We need the disc that chops the light in an incremental encoder: 125 cycles and one index a turn, at up to 40 rev/s. The encoder gets knocked in use. Quantity: 500 a year.

Datum: the shaft's axis and the flat table, 22 mm across, on which the disc lies. A nose 7.96 mm across centres it, and a clamp 20 mm across presses it down. Parallel light, 8 mm across, comes from below, centred at a radius of 17 mm. A mask follows 0.8 mm above the table, in front of light cells 9 mm square on the same centre. Fixed posts leave a radius of 21.25 mm free.

The index must have a track of its own, so that its cell never sees the 125 cycles.

With 125 cycles the pitch is 2.88°, or 0.89 mm at mid-track. That is coarse enough for open slots, so the disc can be hard stainless foil instead of glass, which could break when the encoder is knocked. At 0.2 mm the foil leaves 0.6 mm to the mask.

Slots are 0.45 mm wide, about half a pitch, and run from radius 16.2 to 19.2 mm. At their inner ends 0.38 mm of steel remains between them. The index slot lies from 13.8 to 15.2 mm, inside the light and 1 mm clear of the main track.

The disc is 40 mm across, which leaves a 0.8 mm rim outside the slots and 1.25 mm to the posts. Its bore is 8 mm on the 7.96 mm nose. Lines, index and bore are laser-cut in one program, because any offset between them shows as an uneven count.

The model, in FreeCAD:

```python
"""Code disc."""

import FreeCAD as App
import Part
from FreeCAD import Vector

NOSE_D = 8
DISC_D = 40
FOIL = 0.2
LINES = 125
TRACK, INDEX_TRACK, LINE_W = (16.2, 19.2), (13.8, 15.2), 0.45


def lines(track, angles):
    """Radial slots between two radii."""
    r = LINE_W / 2
    x0, x1 = track[0] + r, track[1] - r
    slot = Part.Wire([
        Part.LineSegment(Vector(x0, -r, 0), Vector(x1, -r, 0)).toShape(),
        Part.Arc(Vector(x1, -r, 0), Vector(track[1], 0, 0), Vector(x1, r, 0)).toShape(),
        Part.LineSegment(Vector(x1, r, 0), Vector(x0, r, 0)).toShape(),
        Part.Arc(Vector(x0, r, 0), Vector(track[0], 0, 0), Vector(x0, -r, 0)).toShape(),
    ])
    return [slot.rotated(Vector(0, 0, 0), Vector(0, 0, 1), a) for a in angles]


main, index = lines(TRACK, [360 / LINES * k for k in range(LINES)]), lines(INDEX_TRACK, [0])
outline = Part.Wire(Part.makeCircle(DISC_D / 2))
bore = Part.Wire(Part.makeCircle(NOSE_D / 2))
profile = Part.makeFace([outline, bore] + main + index, "Part::FaceMakerBullseye")
disc = profile.extrude(Vector(0, 0, FOIL))

result = disc
Part.show(result)
```
